A stone saw's head travels along this horizontal member, which rests on two columns 3,480 mm apart. From its middle:
the stools under it are centred at 1,740 mm each way; two seats for the guideways, 3,500 mm long, are welded to its front face from 91 to 136 mm above and below mid-height; plates that carry the feed screw close both ends, with their inner faces 3,750 mm apart. Sensors with M12 × 1 bodies go through the front wall 65 mm above mid-height, at 1,355 mm left and 1,395 mm right. A cable tray and a drag chain are screwed on top. The head weighs 7 kN and hangs 400 mm ahead of the member's middle; the blade is 680 mm ahead. The blade may sink no more than 0.25 mm from flex as the head crosses. We make 40 a year.

The head hangs well forward, so the beam must resist twist as much as sag. An open I-section is poor at that; a closed box is good at both. I use a 400 × 200 mm hollow section in S355 with 16 mm walls, sawn to 3,750 mm.

With 7 kN at mid-span and I = 3.4 × 10⁸ mm⁴, it sags 0.09 mm. The 2.8 kN·m of twist turns it about 0.0001 rad, which lowers the blade 0.07 mm more. Together that is 0.16 mm.

The walls are thick enough to take threads in their sawn ends: six M8 holes at each end, 20 mm deep, hold the end plates without welded flanges. The top has M6 threads for tray and chain, and the front wall has the two sensor threads. All holes are drilled after welding, so that heat cannot shift them.

The model, in CadQuery:

```python
"""Beam. The origin is in its middle; z runs along it to the right, y up and x to the rear, so the front wall is at -x."""

import math
import cadquery as cq

PITCH = {4: 0.7, 5: 0.8, 6: 1, 8: 1.25, 10: 1.5, 12: 1.75, 16: 2, 20: 2.5}  # ISO 261 coarse
TAP_DRILL = {4: 3.3, 5: 4.2, 6: 5, 8: 6.8, 10: 8.5, 12: 10.2, 16: 14, 20: 17.5}
SIDES = (-1, 1)


def grid(xs, ys):
    return [(x, y) for x in xs for y in ys]


def both(value):
    return (-value, value)


BEAM_L = 3750
BEAM_H = 400
BEAM_W = 200
BEAM_WALL = 16
BEAM_FACE = 580
BEAM_END = BEAM_L / 2
BEAM_Y = BEAM_FACE + BEAM_W / 2
X_RANGE = (-1330, 1370)
END_SCREWS = [*grid(both((BEAM_W - BEAM_WALL) / 2), both(130)), *grid((0,), both((BEAM_H - BEAM_WALL) / 2))]
TRAY_Y = 606
TRAY_SCREWS = grid((-800, -270, 270, 800), (18,))
SWITCH_D = 12
SWITCH_V = 65
NUT_L = 70
CHAIN_Y = 682
CHAIN_W = 104
CHAIN_FIXED_X = -400
CHAIN_SCREW_YS = both(CHAIN_W / 2 + 7)


def tapped_hole(size, depth):
    """Blind threads, drilled three pitches deeper."""
    radius = TAP_DRILL[size] / 2
    drilled = depth + 3 * PITCH[size]
    return (
        cq.Workplane("XZ")
        .polyline([
            (0, 0),
            (size / 2, 0),
            (size / 2, -depth),
            (radius, -depth),
            (radius, -drilled),
            (0, -drilled - radius / math.tan(math.radians(59))),
        ])
        .close()
        .revolve(360, (0, 0, 0), (0, 1, 0))
        .val()
    )


def hollow_section(width, height, wall, length):
    inside = cq.Workplane("XY").box(width - 2 * wall, height - 2 * wall, length).edges("|Z").fillet(wall)
    return cq.Workplane("XY").box(width, height, length).edges("|Z").fillet(2 * wall).cut(inside)


X_SWITCH_XS = [travel + side * (NUT_L / 2 - 10) for travel, side in zip(X_RANGE, SIDES)]

beam = hollow_section(BEAM_W, BEAM_H, BEAM_WALL, BEAM_L)

end_hole = tapped_hole(8, 20)
for side in SIDES:
    end = cq.Plane(origin=(0, 0, side * BEAM_END), xDir=(1, 0, 0), normal=(0, 0, side))
    beam = beam.cut(
        cq.Workplane(end).pushPoints(END_SCREWS).eachpoint(lambda loc: end_hole.moved(loc), True)
    )

tray_holes = [(TRAY_Y + y - BEAM_Y, side * BEAM_END / 2 + x) for side in SIDES for x, y in TRAY_SCREWS]
chain_holes = [(CHAIN_Y + y - BEAM_Y, CHAIN_FIXED_X) for y in CHAIN_SCREW_YS]
beam = beam.cut(
    cq.Workplane("XZ", origin=(0, BEAM_H / 2, 0))
    .pushPoints(tray_holes + chain_holes)
    .circle(6 / 2)
    .extrude(BEAM_WALL)
)

beam = beam.cut(
    cq.Workplane("YZ", origin=(-BEAM_W / 2, 0, 0))
    .pushPoints([(SWITCH_V, x) for x in X_SWITCH_XS])
    .circle(SWITCH_D / 2)
    .extrude(BEAM_WALL)
)

result = beam
```
